Front bearing carrier for a roll joint, used at both hips and both ankles of a walking robot.

- Datum: the roll axis, measured forward from the front face of the joint's bracket.
- On the bracket: a fixed journal 5 in diameter, ending at 6.2, with a collar 11 × 1 at its root.
- Bearing to be carried: a flanged polymer bush, bore 5, outside 7, 5 long with its flange of 11 × 1.
- Ahead: a folded fork's cheek, 3 thick, inner face at 7.0, with eight 2.2 holes on a 17 circle and an eye of 9.5.
- The fork is pushed on sideways over this part, and its span may be out by a few tenths.
- Load: 43 N of body weight plus 6.6 N m over a 90 mm span, about 120 N in all, turning up to 45°. Dry, indoors.
- Yearly need: 80.

The stack gives the thickness. Of the 7.0 mm between bracket and cheek, the collar and the bush's flange take 1 each. I leave 0.8 as float, so the hub is 4.2 thick. It lies back on the journal while the fork goes on, and the screws then draw it out to the cheek, wherever that stands.

It is a round part with one precise bore, so it is turned from 6061 bar, with the 7 mm seat reamed in the same chucking. The load is light: with the float taken up, the journal still fills 4.1 mm of the bush, and 120 / (5 × 4.1) is about 6 MPa.

The outside is 22, which leaves 1.5 mm of metal beyond the eight M2 threads. They go right through, for easy tapping in a jig. A 0.6 chamfer on the cheek's side leads the fork on, and a 0.3 chamfer leads the bush into its seat.

CAD program (CadQuery, mm):

```python
"""Roll hub. Holds the roll bush, which is pressed in at the top; the fork's cheek is screwed to z = 0, which lies 7.0 ahead of the bracket, and z runs back toward the bracket."""

import cadquery as cq

M2 = 2
LEAD_IN = 0.3
LEG_HORN_D, LEG_HORN_PCD = 22, 17  # Kondo KRS-6003HV
HORN_LEAD = 0.6
ROLL_BUSH_SEAT, ROLL_BUSH_FLANGE = 7, 1
CROSS_FRONT = 21
YOKE_THICK = 3
YOKE_FRONT = 31
ROLL_STUB_COLLAR = (11, 1)
ROLL_FLOAT = 0.8
ROLL_STUB_LONG = YOKE_FRONT - YOKE_THICK - CROSS_FRONT - ROLL_FLOAT
ROLL_HUB_THICK = ROLL_STUB_LONG - ROLL_STUB_COLLAR[1] - ROLL_BUSH_FLANGE

r, seat, top = LEG_HORN_D / 2, ROLL_BUSH_SEAT / 2, ROLL_HUB_THICK

result = (
    cq.Workplane("XZ")
    .polyline([(seat, 0), (r - HORN_LEAD, 0), (r, HORN_LEAD), (r, top), (seat + LEAD_IN, top), (seat, top - LEAD_IN)])
    .close()
    .revolve(360, (0, 0, 0), (0, 1, 0))
    .faces("<Z")
    .workplane(origin=(0, 0, 0))
    .polarArray(LEG_HORN_PCD / 2, 0, 360, 8)
    .hole(M2)
)
```
